Dust from a sanding belt has to be caught where the belt turns round its lower roller. Datum: roller's middle, x to the right along its axis, y to the rear, z up.

- The belt is 152 mm wide and runs 33 mm from the axis. It comes down at the front.
- Side cheeks of the belt's frame stand at x = ±83 to ±86, down to z = -30. They reach from y = -24 to 30; from z = 20 up, a plate at y = -31 joins them in front.
- On the left, the round flange of the belt's pivot, 108 mm across, faces the hood at x = -86 and swings with it.
- A rear guard has its outer face at y = 55, from z = 30 up, with M6 threads at x = -15 and 50, z = 52, for hand knobs.
- The hood swings 90 degrees backward with the belt. Left of x = -31, a deck lies 75 mm below the axis; to the right, only a cabinet top, 123 mm below. A 9 mm mains cord lies on the deck under the hood, at x = -72.
- A collector hose fits over a 60.3 mm spigot and leads off to the right. It may be pushed inward with 100 N.
- The user removes the hood for every belt change. It drops about 14 mm and slides off to the right, past a bearing cap 63 mm across, round the axis at x = 86 to 100. 1,500 a year.

A rounded trough that is handled often and carries a hose spigot suits an ABS moulding with 3 mm walls.

Over the deck there is little height, so the trough is only 52 mm deep there. Right of the deck's edge it slopes down to 99 mm, which makes room for a 60.3 mm port centred 67 mm below the axis. The lower corners are rounded at 44 mm, so dust has no sharp corner to lodge in and the hood keeps within about 100 mm of the axis as it swings.

On the way off, the 14 mm drop brings the shallow part down to 66 mm below the axis, just where the top of the mains cord lies. Nothing is left for play, so the hood can rub the cord at every belt change. The trough should be only 48 mm deep over the deck: that leaves 4 mm above the cord, and still 12 mm between the belt and the trough's floor.

The front wall stands 45 mm from the axis, clear of the belt, and an 8 mm lip stiffens its upper edge. An end wall, notched for the cheek, shuts the right side. The left end is open; the pivot's flange covers it, about 5 mm away. The rear wall lies on the guard and has two 7 mm holes for the knobs.

The front and rear walls have 1 degree of draft, the end wall 0.6 degrees inside. The port is 26 mm long, tapers slightly for the hose and needs one slide in the mould, which also shapes the end wall's upright outer face. The knob holes lie across the mould's pull and are drilled after moulding.

The model, in CadQuery:

```python
"""Belt hood."""

from math import cos, radians, sin, tan
import cadquery as cq

WALL = 3  # mouldings
REAR_Y = 55
REAR_FROM = 30
HOOD_KNOBS = [(-15, 52), (50, 52)]
HOOD_TOP, HOOD_FRONT, HOOD_ENDS, HOOD_DRAFT = 70, -45, (-83, 82.5), 1
HOOD_LIP = 8  # stiffens the front wall's edge
HOOD_PORT, HOOD_PORT_Z, HOOD_PORT_L = 60.3, -67, 26  # 2-3/8 in hose


def beyond(x, z, lean):
    """The space on the +X side of a plane through (x, 0, z) that leans by some degrees about Y."""
    normal = (cos(radians(lean)), 0, -sin(radians(lean)))
    return cq.Workplane(cq.Plane((x, 0, z), (0, 1, 0), normal)).rect(400, 400).extrude(300)


def port(d, length, bore=False):
    """A tapered hose spigot of d at its root, or its bore through the wall behind."""
    slope = tan(radians(0.6)) * (1 if bore else -1)
    radius, back = d / 2 - WALL * bore, 2 * WALL * bore
    cone = cq.Solid.makeCone(
        radius - slope * back,
        radius + slope * length,
        back + length,
        cq.Vector(HOOD_ENDS[1] - back, 0, HOOD_PORT_Z),
        cq.Vector(1, 0, 0),
    )
    return cq.Workplane(obj=cone)


def hood_back(z):
    """The outside of the hood's rear wall, whose inside lies on the rear guard."""
    return REAR_Y + WALL + (z - REAR_FROM) * tan(radians(HOOD_DRAFT))


def hood_body(inset=0):
    """A trough round the lower roller that deepens toward the port, beyond the deck."""
    slope = tan(radians(HOOD_DRAFT))
    sections = []
    for x, depth in ((HOOD_ENDS[0], 52), (-23 + 0.4 * inset, 52), (19 + 0.4 * inset, 99), (HOOD_ENDS[1], 99)):
        low = inset - depth
        points = [
            (HOOD_FRONT + inset, HOOD_TOP),
            (HOOD_FRONT + inset + (HOOD_TOP - low) * slope, low),
            (hood_back(low) - inset, low),
            (hood_back(HOOD_TOP) - inset, HOOD_TOP),
        ]
        section = cq.Sketch().polygon(points + points[:1]).vertices("<Y").fillet(44 - inset)
        sections.append(section.moved(cq.Location(cq.Vector(0, 0, x))))
    body = cq.Workplane("YZ").placeSketch(*sections).loft(ruled=True)
    if inset:
        end_wall, rib = hood_ends()
        body = body.cut(end_wall).cut(rib)
    else:
        lip = (
            cq.Workplane("XY")
            .box(HOOD_ENDS[1] - HOOD_ENDS[0], HOOD_LIP + 1, WALL, centered=False)
            .translate((HOOD_ENDS[0], HOOD_FRONT - HOOD_LIP, HOOD_TOP - WALL))
        )
        body = body.union(lip)
    return body.intersect(beyond(HOOD_ENDS[0] + 0.1, HOOD_TOP, -HOOD_DRAFT))


def hood_ends():
    """The right end wall, notched for the frame's cheek, and a rib at the left end; under a push on the front wall both bear on the frame's front plate"""
    left, right = HOOD_ENDS
    end_wall = (
        cq.Workplane("YZ", origin=(right, 0, 0))
        .polyline([(-60, HOOD_TOP), (-60, -110), (70, -110), (70, REAR_FROM - 1), (33.1, REAR_FROM - 1), (32.5, -25),
                   (-25, -25), (-25.3, -8), (-33, 12), (-33.6, HOOD_TOP)])
        .close()
        .extrude(-2 * WALL)
        .intersect(beyond(right - WALL, 0, 0.6))
    )
    height = HOOD_TOP + 35
    growth = 2 * height * tan(radians(0.6))
    rib = (
        cq.Workplane("XY", origin=(left + 2.2 - 15 / 2, -35 - 20 / 2, HOOD_TOP))
        .rect(15, 20)
        .workplane(offset=-height)
        .rect(15 + growth, 20 + growth)
        .loft(ruled=True)
    )
    return end_wall, rib


knob_holes = True

hood = (
    hood_body()
    .union(port(HOOD_PORT, HOOD_PORT_L))
    .cut(hood_body(WALL))
    .cut(port(HOOD_PORT, HOOD_PORT_L, bore=True))
)
if knob_holes:
    hood = hood.cut(
        cq.Workplane("XZ", origin=(0, REAR_Y, 0)).pushPoints(HOOD_KNOBS).circle(7 / 2).extrude(12 / 2, both=True)
    )

result = hood
```
